Trays must not slide on a serving robot's shelves when it brakes at 1.5 m/s² or runs down a 5° ramp. Design the layer that lies on each plastic shelf. The shelf's top measures 436 × 526 mm with 110 mm corner radii, and low lips stand along its sides with their inner faces about 4 mm in from the edge.

The top also has eight screw wells about 11 mm wide, the outermost centred 155 mm across and 218 mm along from the middle, and four tool holes of 10.5 mm, 196 mm out to the sides. All have to be covered against spills, yet be reachable without tools. A tray with its dishes weighs up to 15 kg. Staff wash the layer often, with hot water and detergent. 9,000 a year.

Braking alone asks for a friction of 1.5 / 9.81 = 0.15, and on the ramp it comes to about 0.24. Silicone grips well above that when clean, and it stands hot water and detergent, so it can simply lie loose and be lifted out for washing or to reach the screws.

A flat sheet with one outline suits a steel-rule die. I make it 420 × 510 mm with 102 mm corners, which is 8 mm inside the shelf's edge all round. That leaves about 4 mm to the lips, so it drops in easily and a fingertip finds its edge.

It still covers every hole: the tool holes end 201 mm from the middle, and the mat reaches 210. At 1 mm thick it takes almost nothing from the height for dishes. Grip on a wet mat needs a test.

CAD program (CadQuery, mm):

```python
"""Shelf mat."""

import cadquery as cq

SHELF_W = 436
SHELF_L = 526
SHELF_R = 110
MAT, MAT_T = (SHELF_W - 16, SHELF_L - 16, SHELF_R - 8), 1

w, h, r = MAT

result = cq.Workplane("XY").rect(w, h).extrude(MAT_T).edges("|Z").fillet(r)
```
